- Cross member of a ladder-shaped frame that carries suction cups under a lifting ram.
- The frame's long rails are aluminium boxes, 50 wide and 150 high, 4 wall, with corners rounded to 8. Their inner faces are 320 apart.
- Two members stand 155 either side of the frame's middle; a 20 mm mounting plate lies on them and on the rails, so all tops must be level. Two more stand at 950, and one of those supports the edge of a tray.
- Worst load: when the ram hits its upper end stop, each middle member is bent with up to 0.8 kNm.
- Every kilogram counts against the lift motor.
- Both ends are welded shut.
- 48 a year.

Level tops and low weight point to the rails' own section. A 50 x 150 x 4 box in 6061-T6 spans their full height, so the weld runs all round and resists twisting of the frame. At the top and the bottom the rails' rounded corners fall away from the part's end, and leave a groove 1 mm wide at the wall's inner face and 8 mm at its outer face. The weld fills it, and is ground flush where the plate or the tray lies on it. The part is sawn square to 320 and needs no fitting.

The section modulus is 51 cm³. The end stop's 0.8 kNm gives 16 MPa, far below what the softened metal beside a weld can take. A shallower member would be strong enough, but it would hold the rails over only part of their height. At 1.3 kg apiece there is little to save.

Both ends are closed by welding, so hot air would blow through the last of the seam. A 6.6 mm hole in the middle of the underside lets it out.

The part in FreeCAD (millimetres):

```python
"""Rung."""

import FreeCAD as App
import Part
from FreeCAD import Vector

LADDER = (50, 150, 4)  # w, h, wall of a hollow section; its corner radius is twice the wall
LADDER_W = 420
Z = Vector(0, 0, 1)


def rounded_bar(w, h, radius, length):
    """Bar along x, centred on the origin, with its long edges rounded."""
    bar = Part.makeBox(length, w, h, Vector(-length / 2, -w / 2, -h / 2))
    long_edges = [e for e in bar.Edges if e.BoundBox.XLength > length / 2]
    return bar.makeFillet(radius, long_edges)


def hollow(section, length):
    """Hollow section along x; h is upright."""
    w, h, wall = section
    outside = rounded_bar(w, h, 2 * wall, length)
    inside = rounded_bar(w - 2 * wall, h - 2 * wall, wall, length)
    return outside.cut(inside)


def make_rung():
    w, h, wall = LADDER
    rung = hollow(LADDER, LADDER_W - 2 * w)
    vent = Part.makeCylinder(6.6 / 2, wall, Vector(0, 0, -h / 2), Z)  # vent for welding
    return rung.cut(vent)


result = make_rung()
Part.show(result)
```
